Close the underside of a 3.7 kg cleaning robot forward of y = 35, and let it slide over a 20 mm threshold; one edge may carry all 36 N. Datum: floor under the robot's centre, y backward, z up, mm.

- Chassis: underside z 23, front arc R167 about (0, 4). Pilot holes of 2.3 at z 16: (±42, −120), (±88, −72), (±92, 29), (±45, 29); at z 23: (±157, 22).
- Keep open: caster Ø44 (0, −120); brush unit x −86 to 99, y −33 to 21, its guard down to z 4.5, and at its front edge to 4.25 when the robot is lifted and the unit hangs 1.5° lower about its trunnions; wheels x ±(106 to 147.5), y from −56; side brush Ø26 (−115, −89.5); sensors 14 × 8 at (±26, −152) and, lengthwise, (±155.5, −32), Ø16 at (86, −116). Let sound out below the speaker, Ø23 (116, −88).
- Hold up: battery at z 14.8, x ±67, y −89 to −51; brush trunnions Ø4 (±62, −42, z 18), each in a fork of the chassis whose slot, 4.4 wide, opens downward; brush tail at (±36, 23.5), z 14.8.

200,000 a year.

The cover is a shallow pan that must take scraping and knocks, so it is moulded in PC-ABS with a 2.6 mm wall. Its floor lies at z 11. From radius 145 to 165 it rises to z 20.6, a ramp of about 26° whose rim just clears the threshold. At the two side sensors, though, the front corner of the opening would break 0.5 mm through a rim at R165. That would leave a gap of 3.4 mm, and behind it a thin prong that points forward and can catch and snap. Beside these sensors the rim therefore bows out to R167, flush with the chassis, which leaves a wall of 1.4 mm.

The brush guard hangs lower than the floor. Two skids at x ±30 therefore lift it over the edge first. On the threshold the brush unit hangs, and the guard's front edge comes down to z 4.25. Skids that end at z 4.3, 0.2 mm below the guard while the roller stands on the floor, would miss it by 0.05 mm. So they slope down to z 3.5, 0.75 mm below the hanging guard.

Screw heads would catch on that edge too. At the eight inner screws they sit in cups 3 mm deep, with 2 mm of plastic above; the two outer cups reach up to z 21.

Low ribs do the holding: three under the battery, one under each trunnion and one under the brush unit's tail. Between the wheels, a wall along the straight rear edge closes the pan up to the chassis; the pan's two ends outside the wheels stay open. All ribs and openings follow the mould's vertical draw.

The part in FreeCAD (millimetres):

```python
"""Bottom cover. Its ramp rides up a threshold of 20, and two skids lift the brush guard over it."""

import math
import FreeCAD as App
import Part
from FreeCAD import Vector

DRAFT = 0.6
CLEAR = 3.2
SIDES = (1, -1)  # left, right
BUMPER_TRAVEL = 4
SIDE_BRUSH = (-115, -89.5)
DECK_Z = 23
DECK_FRONT_R = 167
BOW_R = 60  # the rim's curve beside the side sensors
FLOOR_Z, FLOOR_R, PAN_R, PAN_RIM_Z, PAN_END_Y, PAN_CUP_Z, PAN_WALL = 11, 145, 165, 20.6, 35, 16, 2.6
PLATFORM_Z = 54  # ceiling of the battery and brush bays
BATTERY_BAY, BRUSH_BAY, ROLLER_DRIVE_BAY = (-67.6, 67.6, -89.8, -51), (-87, 87, -48.5, 21.5), (36, 101.6, -21.7, 21.4)
PAN_SCREWS = [(s * x, y) for x, y in ((42, -120), (88, -72), (92, 29), (45, 29)) for s in SIDES]
FLANK_SCREWS, FLANK_CUP_Z = [(s * 157, 22) for s in SIDES], 21
TYRE_ROOM = (104, 130, -30, 46)
ARM_ROOM = (104, 147.6, -68, 29)
CASTER_Y = -120
CASTER_WELL_R = 23
ROLLER_Y = -6
GUARD_Z = 4.5
FLOAT_PIVOT = (-42, 18)
FLOAT_SINK = 1.5
TRUNNION_X = 60
LEDGE = (16.5, 19)
TAIL = (41.5, 24)
BATTERY = (134, 38, 39)
CLIFF = (14, 8)
CLIFF_SENSORS = [(26, -152, 180), (-26, -152, 0), (155.5, -32, 90), (-155.5, -32, 90)]  # x, y, direction of the screw ear
CARPET_SENSOR = (86, -116)
SPEAKER = (116, -88)


def polar(r, angle, about=(0, 0)):
    return about[0] + r * math.cos(math.radians(angle)), about[1] + r * math.sin(math.radians(angle))


def grown(box, by, side=1):
    x0, x1, y0, y1 = box
    return (*sorted((side * (x0 - by), side * (x1 + by))), y0 - by, y1 + by)


def discs(points, d, z0, z1, draft=DRAFT):
    """Round plugs from z0 to z1, narrowing toward z1 by the draft."""
    height, axis = abs(z1 - z0), Vector(0, 0, z1 - z0)
    if not draft:
        return [Part.makeCylinder(d / 2, height, Vector(x, y, z0), axis) for x, y in points]
    end_r = d / 2 - height * math.tan(math.radians(draft))
    return [Part.makeCone(d / 2, end_r, height, Vector(x, y, z0), axis) for x, y in points]


def oblong(box, z, r=0):
    """A rectangular wire at height z, its corners rounded."""
    x0, x1, y0, y1 = box
    if not r:
        return Part.makePolygon([Vector(x, y, z) for x, y in ((x0, y0), (x1, y0), (x1, y1), (x0, y1), (x0, y0))])
    centres = [(x1 - r, y1 - r), (x0 + r, y1 - r), (x0 + r, y0 + r), (x1 - r, y0 + r)]
    arcs = [Part.makeCircle(r, Vector(x, y, z), Vector(0, 0, 1), 90 * k, 90 * k + 90) for k, (x, y) in enumerate(centres)]
    lines = [Part.makeLine(arcs[k - 1].Vertexes[-1].Point, arcs[k].Vertexes[0].Point) for k in range(4)]
    return Part.Wire([edge for pair in zip(lines, arcs) for edge in pair])


def drawn(box, z0, z1, r=0):
    """The oblong drawn from z0 to z1, narrowing toward z1 by the draft."""
    by = abs(z1 - z0) * math.tan(math.radians(DRAFT))
    return Part.makeLoft([oblong(box, z0, r), oblong(grown(box, -by), z1, r - by if r else 0)], True, True)


def spun(profile, start=0, sweep=360, at=(0, 0)):
    """The profile (radius, z) revolved about z."""
    points = [Vector(r, 0, z) for r, z in profile]
    face = Part.Face(Part.makePolygon(points + points[:1]))
    solid = face.revolve(Vector(0, 0, 0), Vector(0, 0, 1), sweep)
    place = App.Placement(Vector(*at, 0), App.Rotation(Vector(0, 0, 1), start))
    return solid.transformed(place.toMatrix())


PAN_CENTRE = (0, BUMPER_TRAVEL)


def cliff_windows(by):
    boxes = []
    for x, y, a in CLIFF_SENSORS:
        w, h = CLIFF if a % 180 == 0 else CLIFF[::-1]
        boxes.append(grown((x - w / 2, x + w / 2, y - h / 2, y + h / 2), by))
    return [drawn(box, DECK_Z, FLOOR_Z, 1 + by) for box in boxes]


def pan_profile(by=0):
    """The bottom cover's underside from its axis to its rim; by: how far inside it."""
    return (0, FLOOR_Z + by), (FLOOR_R - by * 0.2, FLOOR_Z + by), (PAN_R - by, PAN_RIM_Z + by * 0.65)


y, z = FLOAT_PIVOT
cover = spun([*pan_profile(), (PAN_R + 0.05, DECK_Z), (PAN_R - PAN_WALL + 0.1, DECK_Z), *pan_profile(PAN_WALL)[::-1]], start=90, at=PAN_CENTRE)
cover = cover.cut(Part.makeBox(400, 200 - PAN_END_Y, DECK_Z, Vector(-200, PAN_END_Y, 0)))

pads = []
for way in (-15, 195):  # the rim bows out to the chassis's edge, where the side sensors' openings would break through it
    bow = [(BOW_R - 2.2, PAN_RIM_Z), (BOW_R - 0.03, PAN_RIM_Z), (BOW_R, DECK_Z), (BOW_R - 2.2, DECK_Z)]
    pads.append(spun(bow, start=way - 19, sweep=38, at=polar(DECK_FRONT_R - BOW_R, way, PAN_CENTRE)))
pads.append(drawn((-TYRE_ROOM[0], TYRE_ROOM[0], PAN_END_Y - 1.8, PAN_END_Y), FLOOR_Z + 1, DECK_Z))
pads += discs(PAN_SCREWS, 10, FLOOR_Z + 1, PAN_CUP_Z)
cover = cover.fuse(pads).removeSplitter()
cover = cover.cut(discs(PAN_SCREWS, 6.4, FLOOR_Z, PAN_CUP_Z - 2))

within = spun([*pan_profile(PAN_WALL / 2), (PAN_R - PAN_WALL / 2, DECK_Z), (0, DECK_Z)], start=90, at=PAN_CENTRE)
cover = cover.fuse([cup.common(within) for cup in discs(FLANK_SCREWS, 10, FLOOR_Z, DECK_Z)]).removeSplitter()
cover = cover.cut(discs(FLANK_SCREWS, 6.4, FLOOR_Z, FLANK_CUP_Z))

pads = []
for x in (-30, 30):  # skids, which end 0.75 below the guard's front edge when the brush unit hangs
    outline = [(ROLLER_Y - 48, FLOOR_Z), (ROLLER_Y - 29, GUARD_Z - 1), (ROLLER_Y - 27.8, GUARD_Z - 1), (ROLLER_Y - 27.6, FLOOR_Z)]
    points = [Vector(x - 2, py, pz) for py, pz in outline]
    skid = Part.Face(Part.makePolygon(points + points[:1])).extrude(Vector(4, 0, 0))
    pads.append(skid.common(drawn((x - 1, x + 1, -60, -30), FLOOR_Z, 0)))
# Ribs that close the trunnions' forks, carry the brush unit's tail and hold the battery
pads += [drawn(grown((TRUNNION_X + 0.8, TRUNNION_X + 2.8, y - 1.8, y + 1.8), 0, s), FLOOR_Z + 1, z - 2) for s in SIDES]
pads.append(drawn((-36, 36, BRUSH_BAY[3] + 1, BRUSH_BAY[3] + 3), FLOOR_Z + 1, LEDGE[0] - (TAIL[1] - y) * math.tan(math.radians(FLOAT_SINK))))
pads += [drawn((x - 0.8, x + 0.8, BATTERY_BAY[2] + 2, BATTERY_BAY[3] - 2), FLOOR_Z + 1, PLATFORM_Z - BATTERY[2] - 0.2) for x in (-45, 0, 45)]
cover = cover.fuse(pads).removeSplitter()

openings = [drawn((BRUSH_BAY[0], ROLLER_DRIVE_BAY[1] - 2, ROLLER_Y - 27.5, BRUSH_BAY[3] - 0.2), DECK_Z, FLOOR_Z, 3)]
openings += [drawn(grown((TYRE_ROOM[0] + 1.5, ARM_ROOM[1] + 0.5, -56.5, 60), 0, s), DECK_Z, FLOOR_Z, 3) for s in SIDES]
for point, d in (((0, CASTER_Y), 2 * CASTER_WELL_R), (SIDE_BRUSH, 28), (CARPET_SENSOR, 18)):
    openings += discs([point], d, DECK_Z, FLOOR_Z)
openings += cliff_windows(0.6)
cover = cover.cut(openings)

holes = discs(PAN_SCREWS + FLANK_SCREWS, CLEAR, FLOOR_Z, DECK_Z, 0)
holes += discs([SPEAKER] + [polar(6, 60 * k, SPEAKER) for k in range(6)], 3, FLOOR_Z, DECK_Z, 0)
cover = cover.cut(holes)

result = cover
Part.show(result)
```
